In a solenoid air valve, a pilot body is screwed flat against an adapter plate. Their air holes do not line up, and this gasket has to connect them as well as seal them. Datum: the main spool's axis; all holes lie on the line z = 0.

- Adapter plate, flat: supply hole 1 mm across at y = −10; output hole 0.8 mm across at y = −1.8.
- Pilot body: supply hole 1 mm across at y = −8.5; output hole 1 mm across at y = −5.9.
- The pilot body has a recess 0.75 mm deep for the gasket, 12.1 × 3.9 mm with round ends, centred at y = −5.9.
- Supply stands at up to 7 bar. The output changes between 0 and 7 bar, up to 4 times a second.
- The two paths must not leak into each other or outside.
- Unlubricated air, −10 to 50 °C; 200,000 a year.

Two slots through the gasket do the connecting, so neither neighbour needs a slanted passage. One runs from y = −10 to −8.5 for supply, the other from −5.9 to −1.8 for the output. Both are 1.6 mm wide. Closed to 0.75 mm high they offer about 1.2 mm², more than the 0.79 mm² of a 1 mm hole, so they do not throttle the pilot.

The rim and the web between the slots are all 1 mm wide and 1 mm high, so the rubber is pressed evenly. In the 0.75 mm recess the squeeze is 25%. The outline is 0.15 mm smaller than the recess all round, and the slots give room on the inner side.

It is compression-moulded in NBR with 0.4 mm radii on every edge. The parting line runs at mid-height, away from both sealing faces.

The part in OpenSCAD (millimetres):

```openscad
// Pilot gasket.

$fn = 96;

PASSAGE_Y = -10;
GASKET_CORD = 1;
GASKET_R = 0.4;
PILOT_OUT_Y = -1.8;
COIL_Y = -8.5;
ROOM_OUT_Y = COIL_Y + 2.6;

LINE_WIDTH = 3.6;
CHANNEL_WIDTH = 1.6;
eps = 0.01;
step = 360 / $fn;

// half section of a round end, with its rims rounded over
module end_profile(r) {
    c = r - GASKET_R;
    polygon(concat(
        [[0, 0]],
        [for (a = [0 : step : 90])
            [c + GASKET_R * sin(a), GASKET_R * (1 - cos(a))]],
        [for (a = [0 : step : 90])
            [c + GASKET_R * cos(a), GASKET_CORD - GASKET_R * (1 - sin(a))]],
        [[0, GASKET_CORD]]
    ));
}

// half section of a channel, flared at both faces to round its rims
module channel_profile(r) {
    c = r + GASKET_R;
    polygon(concat(
        [[0, -eps], [c, -eps]],
        [for (a = [0 : step : 90])
            [c - GASKET_R * sin(a), GASKET_R * (1 - cos(a))]],
        [for (a = [0 : step : 90])
            [c - GASKET_R * cos(a), GASKET_CORD - GASKET_R * (1 - sin(a))]],
        [[c, GASKET_CORD + eps], [0, GASKET_CORD + eps]]
    ));
}

module pilot_seal_line() {
    hull()
        for (y = [PASSAGE_Y, PILOT_OUT_Y])
            translate([y, 0, 0])
                rotate_extrude()
                    end_profile(LINE_WIDTH / 2);
}

module channel(start, end) {
    for (y = [start, end])
        translate([y, 0, 0])
            rotate_extrude()
                channel_profile(CHANNEL_WIDTH / 2);
    translate([start, 0, 0])
        rotate([90, 0, 90])
            linear_extrude(end - start) {
                channel_profile(CHANNEL_WIDTH / 2);
                mirror([1, 0]) channel_profile(CHANNEL_WIDTH / 2);
            }
}

module gasket() {
    rotate([90, 0, 90])
        difference() {
            pilot_seal_line();
            // channels for supply and output
            channel(PASSAGE_Y, COIL_Y);
            channel(ROOM_OUT_Y, PILOT_OUT_Y);
        }
}

gasket();
```
